A servo raises a light hinged lid by swinging this arm up against the lid's underside; the two aren't connected. Everything is measured from the servo's axis, which runs from front to rear, in mm.

The arm is carried by a bought horn, 1.5 thick, with a centre screw and a second screw hole 10.5 out, both M2. Parked, it points sideways, 3 degrees above level, and must not touch the lid, whose underside is 7.4 above the axis. The servo then turns it up by 40 degrees, and its highest point must end at least 20 above the axis. The side wall is 40 away.

The lid slides across the arm as it rises and presses with up to 0.65 N. Someone pushing the lid shut can put 5 N on the arm's tip, 3.4 N of it along the servo's axis. 2,000 a year, used indoors, in plain view.

Since the lid slides on the arm, the contact must stay smooth at every angle. A straight bar with fully round ends does that: 25 mm between the end centres and 11 mm wide.

Those two sizes also fix both heights. Parked, the top is 25 sin 3° + 5.5 = 6.8 mm above the axis, 0.6 mm under the lid. Raised to 43 degrees it is 25 sin 43° + 5.5 = 22.5 mm. The tip reaches 30.5 mm, well short of the side wall.

I laser-cut it from 2.5 mm acrylic, which keeps the mechanism in view and is ample for the load. The weakest section is at the second screw, where 8.6 mm of width remain. With the arm raised, the lid touches its round end 18.3 mm beyond that screw, so the 3.4 N along the axis bends it by 3.4 x 18.3 = 62 N mm, or about 7 MPa.

Two 2.4 mm holes, 10.5 mm apart, take the M2 screws. The second screw makes the horn turn the arm positively, so it doesn't rely on friction under the centre screw.

The part in build123d (millimetres):

```python
"""Lift arm."""

from build123d import *

SHEET = 2.5  # set to each batch's measured thickness
M2_HOLE = 2.4
HORN_SCREW_AT = 10.5
ARM_L = 25
ARM_W = 11

with BuildPart() as arm:
    with BuildSketch():
        with Locations((-ARM_L / 2, 0)):
            SlotCenterToCenter(ARM_L, ARM_W)
    extrude(amount=SHEET)
    with Locations((0, 0, SHEET), (-HORN_SCREW_AT, 0, SHEET)):
        Hole(M2_HOLE / 2)

result = arm.part
```
